- Carries a cabinet's electronics above its cooling water, and holds radiator and fans behind the front vent.
- Datum: cabinet centre, z = 0 on two bearers at x = ±284, drilled at y = ±200 (mm).
- M4 fixings, x; y:
  - computer, 5.5 kg: -10, 240; -235, 15
  - controller, 4 kg: -5, 235; 115, 205
  - supply, 1.3 kg: -235, -185; 70, 220
  - relay rail, 1.5 kg: -165; -249, -5
  - wall below: -88; ±240
  - hood above: -313; ±120
  - earth: 265; 66
- Two 120 mm fans, screw pitch 105, at y = ±62, z = -76. They sit behind plane x = -362, with a 1 kg radiator before it.
- A flat bundle of leads, 100 by 30, rises at (10, 66).
- Posts limit the width to y = ±271.5.
- Damp air below. 60 a year.

Shelf and fan mount are one bent sheet, which saves a bracket and its screws. A tongue 300 mm wide runs forward to x = -362 and turns down 144 mm. It has two 115.6 mm fan openings, and fans and radiator share the screw holes round them.

The material is galvanised DX51D, 1.52 mm thick. It stands damp air without painting, and laser cutting places all the holes in one setting.

About 120 N spread over the 569 mm between bearers would make a flat sheet sag almost 9 mm. The long sides therefore turn up 20 mm, which holds the edges to about 0.2 mm. They turn up and not down, so they pass over the bearers and also stop a loose screw from rolling off. At 540 mm overall the shelf fits between the posts.

Leads rise through an opening of 114 by 36 mm with round corners. Most fixings are plain 4.5 mm holes; computer, controller and supply are screwed on from below. The hood's two are 5.4 mm, for pressed-in nuts.

The part in FreeCAD (millimetres):

```python
"""Shelf. z = 0 is its underside. Its sides turn up to stiffen it, and a tongue at its front turns down to carry radiator and fans."""

import math
import FreeCAD as App
import Part
from FreeCAD import Vector

HALF_W = 300
SKIN_T = 1.52
BEND_R = 2
TUBE = 25.4
POST = HALF_W - 2 * SKIN_T - TUBE / 2
BEARER_HOLE = 200
SHELF_Z, SHELF_HALF, SHELF_X, SHELF_WALL, SHELF_FLANGE = 455, 270, (-300, 298), (150, 144), 20
FAN_WALL_X = -362
HOOD_FOOT = 22
HOOD_SCREW = 120
FANS_Y = (-62, 62)
FAN_Z = SHELF_Z - 76
SHELF_UNITS = {  # with how far each is turned
    "Computer": dict(at=(115, -110), size=(300, 300, 200), screws=(125, 125), turn=0),
    "Arm controller": dict(at=(115, 160), size=(285, 135, 100), screws=(120, 45), turn=0),
    "Power supply": dict(at=(-210, 145), size=(225, 124, 41), screws=(75, 25), turn=90),
}
SPLASH_X = -75
SPLASH_FLANGE = 22
SPLASH_SCREWS = (-240, 10, 240)
RAIL_AT = (-165, -127)
DIN_SCREW = 122
SHELF_WAY = (10, 66)
SHELF_OPENING = (114, 36, 12)
SHELF_EARTH = (265, 66)
FAN_PITCH = 105
FAN_BORE = 115.6
X, Y, Z = Vector(1, 0, 0), Vector(0, 1, 0), Vector(0, 0, 1)


def corners(x, y):
    return [(-x, -y), (x, -y), (x, y), (-x, y)]


def bore(d, at, axis=Z):
    """A cutter for a hole through a sheet that starts at the given point."""
    return Part.makeCylinder(d / 2, SKIN_T + 2, at - axis, axis)


def slab(x, y, r, z0, z1, at=(0, 0)):
    """A block with round upright corners."""
    box = Part.makeBox(x, y, z1 - z0, Vector(at[0] - x / 2, at[1] - y / 2, z0))
    upright = [e for e in box.Edges if e.BoundBox.ZLength > (z1 - z0) / 2]
    return box.makeFillet(r, upright)


def folded(points, t, r, normal):
    """The section of a folded sheet: points run along one face, and the metal lies to their left, with normal towards the viewer. That face is outside each bend."""
    lefts = [normal.cross(b - a).normalize() for a, b in zip(points, points[1:])]
    back = [p + (m + n) * (t / (1 + m.dot(n))) for p, m, n in zip(points, [lefts[0], *lefts], [*lefts, lefts[-1]])]
    bends = len(points) - 2
    outline = points + back[::-1]
    radii = [0] + [r + t] * bends + [0, 0] + [r] * bends + [0]

    rounds = []
    for k, (p, radius) in enumerate(zip(outline, radii)):
        if not radius:
            rounds.append((p, None, p))
            continue
        a = (outline[k - 1] - p).normalize()
        b = (outline[(k + 1) % len(outline)] - p).normalize()
        angle = a.getAngle(b) / 2
        setback = radius / math.tan(angle)
        middle = p + (a + b).normalize() * (radius / math.sin(angle) - radius)
        rounds.append((p + a * setback, middle, p + b * setback))

    edges = []
    for k, (start, middle, end) in enumerate(rounds):
        edges.append(Part.LineSegment(rounds[k - 1][2], start).toShape())
        if middle is not None:
            edges.append(Part.Arc(start, middle, end).toShape())
    return Part.Face(Part.Wire(edges))


def screws_of(unit):
    turn = App.Rotation(Z, unit["turn"])
    places = [Vector(*unit["at"], 0) + turn.multVec(Vector(x, y, 0)) for x, y in corners(*unit["screws"])]
    return [(p.x, p.y) for p in places]


def splash_top_screws():
    return [(SPLASH_X - SPLASH_FLANGE + 9, y) for y in SPLASH_SCREWS[::2]]


def hood_screws():
    return [(SHELF_X[0] - HOOD_FOOT + 9, y) for y in (-HOOD_SCREW, HOOD_SCREW)]


(half, high), out = SHELF_WALL, BEND_R + SKIN_T
plate = slab(SHELF_X[1] - SHELF_X[0] - out, 2 * (SHELF_HALF - out), 5, 0, SKIN_T, ((SHELF_X[0] + out + SHELF_X[1]) / 2, 0))

reach = SHELF_X[1] - 8
section = [(-SHELF_HALF, SHELF_FLANGE), (-SHELF_HALF, 0), (SHELF_HALF, 0), (SHELF_HALF, SHELF_FLANGE)]
sides = folded([Vector(-reach, y, z) for y, z in section], SKIN_T, BEND_R, X).extrude(X * (2 * reach))

section = [(0, SKIN_T), (FAN_WALL_X, SKIN_T), (FAN_WALL_X, -high)]
tongue = folded([Vector(x, half, z) for x, z in section], SKIN_T, BEND_R, Y * -1).extrude(Y * (-2 * half))

shelf = plate.multiFuse([sides, tongue]).removeSplitter()

cuts = [bore(4, Vector(*SHELF_EARTH, 0))]
for p in [*corners(POST, BEARER_HOLE), *splash_top_screws(), *[p for unit in SHELF_UNITS.values() for p in screws_of(unit)]]:
    cuts.append(bore(4.5, Vector(*p, 0)))
for v in (-DIN_SCREW, DIN_SCREW):
    cuts.append(bore(4.5, Vector(RAIL_AT[0], RAIL_AT[1] + v, 0)))
for p in hood_screws():
    cuts.append(bore(5.4, Vector(*p, 0)))
cuts.append(slab(*SHELF_OPENING, -1, SKIN_T + 1, SHELF_WAY))
for v in FANS_Y:
    fan = Vector(FAN_WALL_X, v, FAN_Z - SHELF_Z)
    cuts.append(bore(FAN_BORE, fan, X))
    for y, z in corners(FAN_PITCH / 2, FAN_PITCH / 2):
        cuts.append(bore(4.5, fan + Vector(0, y, z), X))

result = shelf.cut(cuts)
Part.show(result)
```
